This housing joins a robot's lower arm to its forearm; 40 a year. The origin is on the elbow's axis, with x along the forearm, y left along the axis and z up. A reducer enters from the right and bears at y = −15: pilot 280 mm, flange 325 mm, sixteen M12 on 302 mm, body to y = 55. Its 180 mm square motor bolts on at y = 85: pilot 114.3 mm, four M12 on 200 mm.

At x = 170 a plate 324 mm wide closes the front, from 138 mm below a roll axis at z = 250 to 230 mm above it. From that axis, eight M10 lie at radius 123 mm (0, 180, 240, 300°), (±148, 134) and (±67, 215), and two 8 mm dowels at (±144, 92). Three motors, 130 mm square and 195 mm long, hang behind it at (0, 0) and (±67, 134). The lower arm's end sweeps a 160 mm radius beyond y = −70. A stop plate 341 mm across lies under the heads of the reducer's screws, from y = −55 to −35; its two lugs, one ahead and one at the upper rear, reach a radius of 227 mm. Peak torque is 12 kN m.

Two axes at right angles, a reducer and three motors make a hollow shape that would waste most of a block. It is therefore sand cast in iron, on its side, with cores for the reducer and the motors, and machined from four sides. Chills cool the heavy corners.

A 350 mm barrel surrounds the reducer and gives its M12 threads metal. Only the first 34 mm of the pilot is bored to size; behind that the core is wider, which saves boring. The motor's face is milled 192 mm square, clear of the 180 mm flange.

The barrel grows into a 40 mm thick collar with the front plate's outline. Its lower edge stays outside the lower arm's sweep. A window 52 mm high in the left flank lets the middle motor's power plug in, since the casting surrounds that motor's socket. A 4 mm flat on the barrel's back gives the casting something to stand on at the mill. Three 10 mm ports serve the grease room.

The model, in FreeCAD:

```python
"""Elbow housing."""

import math
import FreeCAD as App
import Part
from FreeCAD import Vector

ELBOW_Z = 250
PITCH = {3: 0.5, 4: 0.7, 5: 0.8, 6: 1, 8: 1.25, 10: 1.5, 12: 1.75, 16: 2, 20: 2.5}
TAP_DRILL = {3: 2.5, 4: 3.3, 5: 4.2, 6: 5, 8: 6.8, 10: 8.5, 12: 10.2, 16: 14, 20: 17.5}
STOCK, LEAD_IN = 4, 0.8  # machining stock on castings; chamfer at a milled seat's mouth
MAIN_MOTOR_PILOT, MAIN_MOTOR_PCD, MAIN_MOTOR_M = 114.3, 200, 12  # 5.5 kW, axes 1 to 3
WRIST_MOTOR_SQUARE = 130  # 1.8 kW, axes 4 to 6
R3_FLANGE, R3_PILOT, R3_LENGTH, R3_BACK = 325, 280, 125, 55
R3_CASE_PCD, R3_CASE_N, R3_CASE_M = 302, 16, 12
ARM_Y = -70  # the reducer's output meets the lower arm in this plane
HUB_FLAT = 4  # depth of the flat on the barrel, which the casting stands on when it is milled
ELBOW_HUB, ELBOW_MOTOR_Y, ELBOW_PORTS = 350, 85, [(0, 124), (-124, 0), (0, -124)]
ELBOW_ROWS = [(40, -140, 150, -16, 76, 3, 0), (130, -112, 160, -60, 98, 3, 0), (200, -30, 160, -104, 112, 3.5, 0),
              (270, 50, 160, -122, 124, 3.5, 0), (350, 104, 160, -132, 132, 3.5, 0)]
COLLAR_X = 130
PLATE_X = 170
WRIST_MODULE = 2.5
WRIST_TEETH = (80, 40)
WRIST_MOTOR_ANGLE = 63.4
WRIST_CENTRES = WRIST_MODULE * sum(WRIST_TEETH) / 2
CASE_R, CASE_W, CASE_TOP, CASE_CORNER = 138, 324, 230, 45
RIDGE_HOLES, RIDGE_X = [(55, 244), (-55, 244)], 155
CASE_DOWELS = [(144, 92), (-144, 92)]
# z along +x, +y and -y
ON_X = App.Placement(Vector(0, 0, 0), App.Rotation(Vector(1, 1, 1), 120))
ON_Y = App.Placement(Vector(0, 0, 0), App.Rotation(Vector(1, 1, 1), 240))
ON_SIDE = App.Placement(Vector(0, 0, 0), App.Rotation(Vector(1, 0, 0), 90))
UPRIGHT = ON_Y  # for bodies lofted upward and parted across y


def polar(r, angle):
    return r * math.cos(math.radians(angle)), r * math.sin(math.radians(angle))


def circle(pcd, count, start=0.0):
    return [polar(pcd / 2, start + 360 * k / count) for k in range(count)]


def turn(outline, on, radius=0, corners=()):
    """Revolves an (r, z) outline about the placement's z; the corners listed get the radius."""
    half = rounded_outline([(r, 0, z) for r, z in outline], radius, corners)
    return half.revolve(Vector(0, 0, 0), Vector(0, 0, 1), 360).transformed(on.toMatrix())


def bore(d, z0, z1, on, at=((0, 0),)):
    holes = [Part.makeCylinder(d / 2, abs(z1 - z0), Vector(x, y, min(z0, z1))) for x, y in at]
    return Part.makeCompound([hole.transformed(on.toMatrix()) for hole in holes])


def seat(d, z0, z1, on):
    """A bore that centres something, with a lead-in at its mouth z0."""
    way = math.copysign(1, z1 - z0)
    return turn([(0, z0), (d / 2 + LEAD_IN, z0), (d / 2, z0 + way * LEAD_IN), (d / 2, z1), (0, z1)], on)


def block(x0, x1, y0, y1, z0, z1, on, radius=0):
    """A box from z0 toward z1, with upright edges of that radius."""
    return prism(rounded_outline([(x0, y0), (x1, y0), (x1, y1), (x0, y1)], radius), z0, z1, on)


def prism(plan, z0, z1, on):
    solid = plan.translated(Vector(0, 0, z0)).extrude(Vector(0, 0, z1 - z0))
    return solid.transformed(on.toMatrix())


def rounded_outline(points, radius=0, corners=None):
    """The face within the points; the corners listed, or else all, get the radius."""
    points = [Vector(*p) for p in points]
    turns = []
    for k, p in enumerate(points):
        if radius and (corners is None or k in corners):
            u = (points[k - 1] - p).normalize()
            v = (points[(k + 1) % len(points)] - p).normalize()
            half = u.getAngle(v) / 2
            reach = radius / math.tan(half)
            middle = p + (u + v).normalize() * (radius / math.sin(half) - radius)
            turns.append((p + u * reach, middle, p + v * reach))
        else:
            turns.append((p, None, p))
    edges = []
    for k, (a, middle, b) in enumerate(turns):
        if middle is not None:
            edges.append(Part.Arc(a, middle, b).toShape())
        edges.append(Part.LineSegment(b, turns[(k + 1) % len(turns)][0]).toShape())
    return Part.Face(Part.Wire(edges))


def band_outline(*circles):
    """The outline of a band drawn round circles (x, y, r), which are listed anticlockwise."""
    ends = []
    for (x0, y0, r0), (x1, y1, r1) in zip(circles, circles[1:] + circles[:1]):
        ends.append(math.degrees(math.atan2(y1 - y0, x1 - x0) - math.acos((r0 - r1) / math.hypot(x1 - x0, y1 - y0))))
    edges = []
    for k, (x, y, r) in enumerate(circles):
        sweep = (ends[k] - ends[k - 1]) % 360
        a, middle, b = [Vector(x, y, 0) + Vector(*polar(r, ends[k - 1] + sweep * f), 0) for f in (0, 0.5, 1)]
        x1, y1, r1 = circles[(k + 1) % len(circles)]
        edges.append(Part.Arc(a, middle, b).toShape())
        edges.append(Part.LineSegment(b, Vector(x1, y1, 0) + Vector(*polar(r1, ends[k]), 0)).toShape())
    return Part.Face(Part.Wire(edges))


def tapped(m, at, z, depth, on):
    """Blind threads from z, down if depth is negative, with the tap drill's run-on and point."""
    core, end = TAP_DRILL[m] / 2, abs(depth) + 2 * PITCH[m]
    outline = [(0, 0), (m / 2, 0), (m / 2, abs(depth)), (core, abs(depth)), (core, end), (0, end + 0.6 * core)]
    way = App.Rotation(Vector(1, 0, 0), 180 if depth < 0 else 0)
    return Part.makeCompound([turn(outline, on * App.Placement(Vector(x, y, z), way)) for x, y in at])


def spline(points, first, last):
    """A cubic through points at parameters 0, 1, 2 and so on, with these derivatives at its ends."""
    n = len(points) - 1
    poles = [points[0], points[0] + first / 3, *points[1:-1], points[-1] - last / 3, points[-1]]
    for _ in range(50):
        for i in range(1, n):
            a = 1 / 4 if i == 1 else 1 / 6
            c = 1 / 4 if i == n - 1 else 1 / 6
            poles[i + 1] = (points[i] - poles[i] * a - poles[i + 2] * c) * (1 / (1 - a - c))
    curve = Part.BSplineCurve()
    curve.buildFromPolesMultsKnots(poles, [4] + [1] * (n - 1) + [4], [float(k) for k in range(n + 1)], False, 3)
    return curve.toShape()


def section(x, y0, y1, z0, z1, n, mid, slope):
    """The outline across X at x: y0 to y1 wide at height mid, z0 to z1 high. n: 2 an ellipse, 3 full, 6 nearly square. Both halves lean in from mid by slope, the draft."""
    y, half, edges = (y0 + y1) / 2, (y1 - y0) / 2, []
    for high in (z1 - mid, z0 - mid):
        lean = min(slope * abs(high), 0.6 * half)
        turns = [k * math.pi / 400 for k in range(401)]
        rise = [abs(math.sin(t)) ** (2 / n) if 0 < k < 400 else 0 for k, t in enumerate(turns)]
        fine = [Vector(x, y + (half - lean * r) * math.copysign(abs(math.cos(t)) ** (2 / n), math.cos(t)), mid + high * r) for t, r in zip(turns, rise)]
        run = [0]
        for a, b in zip(fine, fine[1:]):
            run.append(run[-1] + (b - a).Length)
        points = [fine[0]]
        for k in range(1, 12):
            s = run[-1] * k / 12
            i = max(j for j in range(400) if run[j] <= s)
            points.append(fine[i] + (fine[i + 1] - fine[i]) * ((s - run[i]) / (run[i + 1] - run[i])))
        points.append(fine[-1])
        first, last = [Vector(0, -lean, way * high).normalize() * (run[-1] / 12) for way in (1, -1)]
        edges.append(spline(points, first, last))
    return Part.Wire(edges)


def rounded(s, depth):
    """Rows that close the end s over depth with a dome."""
    x, y0, y1, z0, z1, n, mid = s
    y, out = (y0 + y1) / 2, []
    for f in (0.12, 0.2, 0.3, 0.4, 0.5, 0.6, 0.7, 0.8, 0.87, 0.93, 0.97, 0.99, 1):
        out.append((x + depth * (1 - math.sqrt(1 - f * f)), y + (y0 - y) * f, y + (y1 - y) * f, mid + (z0 - mid) * f, mid + (z1 - mid) * f, n, mid))
    return out


def even(rows):
    """Rows at even steps, on curves that pass through the given ones and never overshoot them: a loft through uneven sections bulges."""
    steps = [math.hypot(b[0] - a[0], max(abs(v - u) for u, v in zip(a[1:5], b[1:5]))) for a, b in zip(rows, rows[1:])]
    rates = [[(v - u) / h for u, v in zip(a, b)] for a, b, h in zip(rows, rows[1:], steps)]
    slopes = [rates[0], *([2 * p * q / (p + q) if p * q > 0 else 0 for p, q in zip(a, b)] for a, b in zip(rates, rates[1:])), rates[-1]]
    out, count = [], min(max(round(sum(steps) / 15), 20), 40)
    for i in range(count):
        s, k = i * sum(steps) / (count - 1), 0
        while k < len(steps) - 1 and s > steps[k]:
            s, k = s - steps[k], k + 1
        t, h = s / steps[k], steps[k]
        out.append([(1 + 2 * t) * (1 - t) ** 2 * a + t * (1 - t) ** 2 * h * p + t * t * (3 - 2 * t) * b + t * t * (t - 1) * h * q
                    for a, b, p, q in zip(rows[k], rows[k + 1], slopes[k], slopes[k + 1])])
    return out


def body(rows, start, end, at, draft=1.5):
    """A smooth solid along X through rows (x, y0, y1, z0, z1, n, mid).
    start, end: the depth of the dome that closes that end inside the first or last x; the next row lies further in than depth. at: where X, Y and Z lie."""
    rows = even(rounded(rows[0], start) + rows[1:-1] + rounded(rows[-1], -end)[::-1])
    near = [(rows[max(k - 1, 0)], rows[min(k + 1, len(rows) - 1)]) for k in range(len(rows))]
    steep = [min(math.hypot(1, max(abs(b[1] - a[1]), abs(b[2] - a[2])) / (b[0] - a[0])), 4) for a, b in near]
    wires = [section(*r, math.tan(math.radians(draft)) * s) for r, s in zip(rows, steep)]
    return Part.makeLoft(wires, True, False, False, 8).transformed(at.toMatrix())


PILOT_L = 30  # how deep the core stays narrow behind the reducer's face; it then flares, so that the bore holds its size for 34
MOTOR_PAD, PAD_CLEARING = 192, 12  # the face that is milled for a main motor, and how far above it the casting is cleared


def hub_shape(d, face, pad, on):
    """A joint's barrel, from the reducer's face to the motor's seat, drafted both ways from the parting."""
    return turn([(0, face - STOCK), (d / 2 - 1, face - STOCK), (d / 2, 0), (d / 2 - pad / 50, pad - 5), (136, pad - 3), (132, pad + STOCK), (0, pad + STOCK)], on, radius=16, corners=[3])


def hub_hollow(face, pad, clearing, on):
    """The room for the reducer, with the core's prints at both ends."""
    floor, a, b = ARM_Y + R3_LENGTH + 7, R3_PILOT / 2 - STOCK, MAIN_MOTOR_PILOT / 2 - STOCK
    return turn([(0, -clearing[1]), (clearing[0] - 5, -clearing[1]), (clearing[0], face - STOCK), (a, face - STOCK), (a, face + PILOT_L), (a + 7, face + PILOT_L + 7), (a + 7, floor), (b, floor), (b, pad + STOCK), (b - 2, pad + 34), (0, pad + 34)], on)


def motor_pad(z, on):
    return block(-MOTOR_PAD / 2, MOTOR_PAD / 2, -MOTOR_PAD / 2, MOTOR_PAD / 2, z, z + PAD_CLEARING, on, radius=12)


def machine_hub(pad, on):
    """Seats and threads for a reducer's case and its motor."""
    face = ARM_Y + R3_BACK
    return [
        bore(R3_FLANGE + 2, face - STOCK, face, on),
        seat(R3_PILOT, face, face + PILOT_L + 5, on),
        tapped(R3_CASE_M, circle(R3_CASE_PCD, R3_CASE_N, 180 / R3_CASE_N), face, 24, on),
        motor_pad(pad, on),
        seat(MAIN_MOTOR_PILOT, pad, ARM_Y + R3_LENGTH, on),
        tapped(MAIN_MOTOR_M, circle(MAIN_MOTOR_PCD, 4, 45), pad, -15, on),
    ]


ELBOW_AXIS = App.Placement(Vector(0, 0, ELBOW_Z), ON_X.Rotation)
CASE_BOLTS = [polar(123, a) for a in (0, 180, 240, 300)] + [(148, 134), (-148, 134), (67, 215), (-67, 215)]


def case_outline():
    y, z = CASE_W / 2 - CASE_CORNER, CASE_TOP - CASE_CORNER
    return band_outline((0, 0, CASE_R), (y, 110, CASE_CORNER), (y, z, CASE_CORNER), (-y, z, CASE_CORNER), (-y, 110, CASE_CORNER))


def elbow_shape():
    shape = hub_shape(ELBOW_HUB, ARM_Y + R3_BACK, ELBOW_MOTOR_Y, ON_Y)
    for part in [
        body(ELBOW_ROWS, start=30, end=20, at=UPRIGHT),
        prism(case_outline(), COLLAR_X, PLATE_X + STOCK, ELBOW_AXIS),
        block(-80, 80, CASE_TOP - 20, CASE_TOP + 28, COLLAR_X, RIDGE_X, ELBOW_AXIS, radius=12),
    ]:
        shape = shape.fuse(part).removeSplitter()
    return shape


def elbow_hollow():
    a = WRIST_MOTOR_SQUARE / 2 + 4
    y, z = polar(WRIST_CENTRES, WRIST_MOTOR_ANGLE)
    hollow = hub_hollow(ARM_Y + R3_BACK, ELBOW_MOTOR_Y, (R3_FLANGE / 2 + 13, 130), ON_Y)
    for room in [
        prism(rounded_outline([(-a, -a), (a, -a), (a, z - a), (y + a, z - a), (y + a, z + a), (-y - a, z + a), (-y - a, z - a), (-a, z - a)], 8), -70, PLATE_X + 20, ELBOW_AXIS),
        block(-a - 20, a + 20, -a + 10, a + 10, -69, COLLAR_X - 30, ELBOW_AXIS, radius=8),  # room for the twist motor's plugs
        block(0, CASE_W / 2, -26, 26, -68, COLLAR_X - 34, ELBOW_AXIS, radius=10),  # window that its power plug goes in by
        block(-46, 46, -116, 0, 96, PLATE_X + 20, ELBOW_AXIS, radius=14),  # pocket in the heavy corner
        block(-125, -35, 110, 200, STOCK - ARM_Y - R3_BACK, 125, ON_SIDE, radius=8),  # the shoulder's thin heel is cored off
    ]:
        hollow = hollow.fuse(room).removeSplitter()
    return hollow


housing = elbow_shape().cut(elbow_hollow())
for tool in [
    *machine_hub(ELBOW_MOTOR_Y, ON_Y),
    block(-70, 70, -ELBOW_HUB, HUB_FLAT - ELBOW_HUB / 2, -30, ELBOW_MOTOR_Y, ON_Y),
    block(-CASE_W, CASE_W, -CASE_R - 10, CASE_W, PLATE_X, PLATE_X + STOCK, ELBOW_AXIS),
    tapped(10, CASE_BOLTS, PLATE_X, -21, ELBOW_AXIS),
    bore(8, PLATE_X, PLATE_X - 12, ELBOW_AXIS, CASE_DOWELS),
    bore(10, COLLAR_X, RIDGE_X, ELBOW_AXIS, RIDGE_HOLES),
    bore(10, ARM_Y + R3_LENGTH, ELBOW_MOTOR_Y + PAD_CLEARING, ON_Y, ELBOW_PORTS),
]:
    housing = housing.cut(tool)

result = housing.removeSplitter()
Part.show(result)
```
